- Job: hold a levelling foot in the underside of a treadmill's hollow steel beam.
- The beam is 60 wide, with a wall of 4. The foot's axis is on the beam's centre line.
- The foot has an M16 stem with 75 of thread, adjusted from below and held by an M16 lock nut against the underside of this part.
- The foot's ball joint lies about 70 below the beam. The frame tilts up to 14 degrees on it, so the force leans by as much.
- Worst force: 6 kN upward, when a heavy patient lands over the foot.
- Inside the beam, 130 of height is free.
- Indoors, on mopped floors. Needed: 200 a year.

A 4 mm wall holds only two turns of an M16 thread, so the beam needs a threaded bush. I turn it from S235 bar, which welds to the beam without trouble.

The body is 26 in diameter and reaches 22 into the beam. Below it is a collar of 36, 3 thick. The foot pushes upward, so the collar bears on the outside of the wall and the weld doesn't carry the weight. The thread runs through all 25 mm.

At full tilt, 6 kN × sin 14 act sideways 70 mm below, which is about 100 N m. A weld round the collar with a throat of 2 takes that at about 50 MPa. The collar's flat underside is the seat for the lock nut. A 1 mm chamfer at the top leads the boss into its hole.

The model, in FreeCAD:

```python
"""Foot boss."""

import FreeCAD as App
import Part
from FreeCAD import Vector

FOOT_THREAD = 16
BOSS_D, BOSS_L, BOSS_RIM = 26, 22, 3


def turned(points):
    """The solid turned about z from its section (radius, z)."""
    section = [Vector(u, 0, v) for u, v in points]
    face = Part.Face(Part.makePolygon([*section, section[0]]))
    return face.revolve(Vector(0, 0, 0), Vector(0, 0, 1), 360)


r, bore = BOSS_D / 2, FOOT_THREAD / 2
boss = turned([(bore, -BOSS_RIM), (r + 5, -BOSS_RIM), (r + 5, 0), (r, 0), (r, BOSS_L - 1), (r - 1, BOSS_L), (bore, BOSS_L)])

result = boss
Part.show(result)
```
